- Carries two parallel fingers on the wide end of a soft gripper's folding palm.
- Datum: centre of the palm's underside at that end; x away from the palm, z up.
- Palm end: 72 mm wide, 34 high, with flanks of 17 mm radius and a 1.5 mm skin. A stiff silicone block is to be cured into this part, up to x 5. It has two 19 mm voids at y ±17.5, z 14, which end at x 3.
- An air tube, 4 mm thick, enters the block along x at y 0, z 6.5.
- Finger roots: x 31.3, y ±25.5, z 30, leaning 10 degrees away from the palm. Along each finger's own axes, its base is 25 mm deep (3 behind the root, 22 toward the grip) and 33 wide, and stands 15.5 mm below the root. It has two M3 threads, 5 mm long, 12 mm toward the grip and 9 to each side, in a pad 9 mm deep, with a 4 mm tube between them.
- Load: 4 N a finger, 75 mm above its root.
- Yearly need: 10.

The shape joins a rounded palm section to two tilted seats, which a print in ASA does in one piece. It stands on the lip of its collar, so the seats are upright and free of supports. The shelves' outer corners reach about 7 mm past the cone and start 4.4 mm above the bed, so they need supports under their front edges.

The collar is 5 mm deep. Four upright bars, 2 mm square, stand on posts in it at y ±5.5 and ±30, on both sides of each void. The block cures round them and is locked in at its middle and flanks.

Behind the collar a cone flares into two shelves, 91 mm across in all. Each shelf is 6.2 mm thick. The screw heads are sunk 3 mm, so an M3 x 8 clamps 3.2 mm and fills the thread. A finger tilts its base with 4 N x 90 mm = 0.36 N m; about the pad's edge, 4.5 mm from the screws, that is 40 N a screw.

A web, 17.4 mm wide, stands 4.5 mm up between the fingers' bases and, with the collar, locates both. Cone, web and shelves are hollow, with walls of about 1.6 mm, since this mass swings with the palm.

The model, in CadQuery:

```python
"""Double carrier. The brief's datum is at x 21.5, y 0, z 54.5 here. An interface is a finger's base, and the wedge is the palm's silicone block."""

from math import cos, radians, sin, sqrt
import cadquery as cq

FIT = 0.3  # play between printed pieces
BOND = 0.15  # bond line between silicone pieces
LEAD = 0.5  # half the corner radius of the pockets
FAR = 120  # length of through cuts
PALM_END_ROW = (21.5, 36, 17, 2)
PALM_Z, RIDGE_ANGLE = 54.5, 78
PALM_END = PALM_END_ROW[0]
FABRIC_T = 0.3
PALM_LAYER = 0.6  # thinner layers don't fill a mould of this size
PALM_SKIN = 2 * PALM_LAYER + FABRIC_T
PALM_AIR_Z = 68.5
PALM_INLET_Z = 61
COLLAR_DEPTH = 5
LIP, BEAD_BACK = ((PALM_END, 36.6, 17.6, 2), 53.9), ((24.5, 37.8, 18.4, 2.5), 54)
CREST, CONE_END = ((31, 32.5, 11.5, 0.5), 67.3), ((32.5, 41, 22, 2.5), 56)
CARRIER_WALL, CARRIER_BACK = 1.6, 28.3  # cone, web and shelves are hollow from behind and below; x of the collar's back wall
BEAM, POST_PITCH = 2, 8  # cross beams that the silicone cures round, and the pitch of their posts
COLLAR_BEAMS = [(5.5, 3), (30, 1)]  # y and count of posts: a beam on each side of each void holds the wedge's middle and flanks
ROOT_X, ROOT_Z, PAIR_Y, LEAN = 52.8, 84.5, 25.5, 10
FACE_X = (-3, 22)
FACE_W = 33
FACE_R = 5
FACE_H = 12
LUG_Z = -15.5
SCREW_X, SCREW_Y, SPOUT_D = 12, 9, 6.4  # place of a finger's two screws; the hole for the palm's air tube in the collar's back wall
SHELF_Z, DECK_Z, CREST_X = -21.7, -11, 23  # the shelves' underside; the top of the cone and of the web between the pair; the crest's back
SHELF_X, SHELF_Y, SHELF_CORNER = (1.5, 23.5), 44.5, 7.5  # back and front; half width over both fingers; the outer back corners are cut off
LOBE_AT, LOBE_R = (19.7, 41.7), 3.8  # the round lobe at each outer front corner
BLEND_Y, BLEND_H = (39.5, 32.5), 5  # the gusset that blends each shelf into the cone
WEB_NOTCH = (8, 7.5)  # the V in the back of the web: x of its point, half width
M3_HOLE = 3.4
M3_HEAD = 6
M3_HEAD_H = 3
TUBE_HOLE = 4.4
SIDES = (1, -1)
PAIR = (
    cq.Location((ROOT_X, 0, ROOT_Z))
    * cq.Location((0, 0, 0), (0, 0, 1), 180)
    * cq.Location((0, 0, 0), (0, 1, 0), -LEAN)
)  # a finger's frame, midway between the pair
FINGERS = [PAIR * cq.Location((0, s * PAIR_Y, 0)) for s in SIDES]


def palm_section(row, inset=0.0, floor=PALM_Z):
    """The palm across its length: a flat bottom, two round flanks, and a saddle between their ridges."""
    at, half, flank, saddle = row
    y, z, r = half - flank, floor + flank, flank - inset
    ridge_y, ridge_z = y + r * cos(radians(RIDGE_ANGLE)), z + r * sin(radians(RIDGE_ANGLE))
    return (
        cq.Workplane("YZ", origin=(at, 0, 0))
        .moveTo(-y, z - r)
        .lineTo(y, z - r)
        .threePointArc((y + r, z), (ridge_y, ridge_z))
        .threePointArc((0, ridge_z - saddle), (-ridge_y, ridge_z))
        .threePointArc((-y - r, z), (-y, z - r))
        .close()
    )


def half_space(plane):
    """All that lies on the side that the plane's normal points to."""
    return cq.Workplane(plane).box(2 * FAR, 2 * FAR, 2 * FAR, centered=(True, True, False))


def collar_room():
    """The room in a carrier's collar, less its four cross beams and their posts."""
    room = palm_section(PALM_END_ROW, PALM_SKIN + BOND).extrude(COLLAR_DEPTH)
    for y, count in COLLAR_BEAMS:
        for s in SIDES:
            beam = cq.Workplane("XY", origin=(PALM_END + BEAM / 2, s * y, PALM_AIR_Z))
            room = room.cut(beam.box(BEAM, BEAM, FAR))
            for k in range(count):
                post = beam.workplane(offset=(k - count // 2) * POST_PITCH)
                room = room.cut(post.box(2 * COLLAR_DEPTH, BEAM, BEAM, combine=False))
    return room


def finger_seat_cut():
    """What a carrier leaves free for one finger: the interface's room, two screws and the tube."""
    back, front = FACE_X
    holes = [(0, TUBE_HOLE + FIT, LUG_Z), *[(s * SCREW_Y, d, z) for s in SIDES for d, z in ((M3_HOLE, LUG_Z), (M3_HEAD, SHELF_Z + M3_HEAD_H))]]
    cut = (
        cq.Workplane("XY", origin=((back + front) / 2, 0, LUG_Z))
        .rect(front - back + 2 * FIT, FACE_W + 2 * FIT)
        .extrude(2 * FACE_H)
        .edges("|Z")
        .fillet(FACE_R + FIT)
    )
    for y, d, z in holes:
        cut = cut.union(cq.Workplane("XY", origin=(SCREW_X, y, z)).circle(d / 2).extrude(-2 * FACE_H))
    return cut


def shelves():
    """In the pair's frame: one plate under both fingers, with a lobe at each front corner, and a raised web that stands between the interfaces."""
    (back, front), (point, half) = SHELF_X, WEB_NOTCH
    lobe_x, lobe_y = LOBE_AT
    lobe_end = lobe_x - sqrt(LOBE_R**2 - (SHELF_Y - lobe_y) ** 2)
    plate = (
        cq.Workplane("XY", origin=(0, 0, SHELF_Z))
        .moveTo(front, 0)
        .lineTo(front, lobe_y)
        .threePointArc((lobe_x, lobe_y + LOBE_R), (lobe_end, SHELF_Y))
        .lineTo(back + SHELF_CORNER, SHELF_Y)
        .lineTo(back, SHELF_Y - SHELF_CORNER)
        .lineTo(back, half)
        .lineTo(point, 0)
        .close()
        .extrude(DECK_Z - SHELF_Z)
        .mirror("XZ", union=True)
    )
    for s in SIDES:
        plate = plate.cut(cq.Workplane("XY").box(FAR, FAR, FAR).translate((0, s * (PAIR_Y + FAR / 2), LUG_Z + FAR / 2)))
    return plate


def shelf_pockets():
    """In the pair's frame: a pocket under the web, and under each shelf one behind its screws."""
    web, boss = PAIR_Y - FACE_W / 2 - FIT, M3_HEAD / 2 + CARRIER_WALL
    rooms = [(WEB_NOTCH[0] + CARRIER_WALL, FACE_X[1] - CARRIER_WALL, 0, 2 * (web - CARRIER_WALL), DECK_Z),
             *[(SHELF_X[0] + CARRIER_WALL, SCREW_X - boss, s * (PAIR_Y - CARRIER_WALL), 2 * (SCREW_Y + boss - CARRIER_WALL), LUG_Z) for s in SIDES]]
    pockets = cq.Workplane("XY")
    for back, front, y, wide, top in rooms:
        pockets = pockets.union(
            cq.Workplane("XY", origin=((back + front) / 2, y, SHELF_Z))
            .rect(front - back, wide)
            .extrude(top - CARRIER_WALL - SHELF_Z)
            .edges("|Z")
            .fillet(2 * LEAD)
        )
    return pockets


def carrier_loft(*stations, inset=0.0):
    wires = [palm_section(row, inset, floor).val() for row, floor in stations]
    return cq.Workplane(obj=cq.Solid.makeLoft(wires, True))


def make_double_carrier():
    """A beaded collar, which rises to a crest in front of the fingers; below them it runs on as a cone that flares into the shelves."""
    above_deck = half_space(cq.Plane(PAIR * cq.Location((0, 0, DECK_Z))))
    before_crest_back = half_space(cq.Plane(PAIR * cq.Location((CREST_X, 0, 0), (0, 1, 0), 90)))
    crest = carrier_loft(BEAD_BACK, CREST).intersect(above_deck).intersect(before_crest_back)

    hollow = (
        carrier_loft(BEAD_BACK, CONE_END, inset=CARRIER_WALL)
        .union(cq.Workplane("XY").box(FAR, SPOUT_D + 2 * CARRIER_WALL, FAR).translate((0, 0, PALM_INLET_Z - FAR / 2)))
        .intersect(half_space(cq.Plane.named("YZ", (CARRIER_BACK, 0, 0))))
        .cut(half_space(cq.Plane(PAIR * cq.Location((0, 0, SHELF_Z)))))
    )

    gussets = (
        cq.Workplane("YZ", origin=(SHELF_X[1], 0, 0))
        .polyline([*[(y, SHELF_Z) for y in BLEND_Y], (BLEND_Y[1], SHELF_Z - BLEND_H)])
        .close()
        .extrude(SCREW_X - SHELF_X[1])
        .mirror("XZ", union=True)
    )

    carrier = (
        cq.Workplane(obj=gussets.val().moved(PAIR))
        .cut(half_space(cq.Plane.named("YZ", (CONE_END[0][0], 0, 0))))
        .union(carrier_loft(BEAD_BACK, CONE_END))
        .cut(above_deck)
        .union(crest)
        .union(carrier_loft(LIP, BEAD_BACK))
        .cut(hollow)
        .union(shelves().val().moved(PAIR))
        .cut(shelf_pockets().val().moved(PAIR))
    )
    seat = finger_seat_cut().val()
    for finger in FINGERS:
        carrier = carrier.cut(seat.moved(finger))
    inlet = cq.Workplane("YZ", origin=(PALM_END + COLLAR_DEPTH, 0, PALM_INLET_Z)).circle(SPOUT_D / 2).extrude(COLLAR_DEPTH)
    return carrier.cut(collar_room()).cut(inlet)


result = make_double_carrier()
```
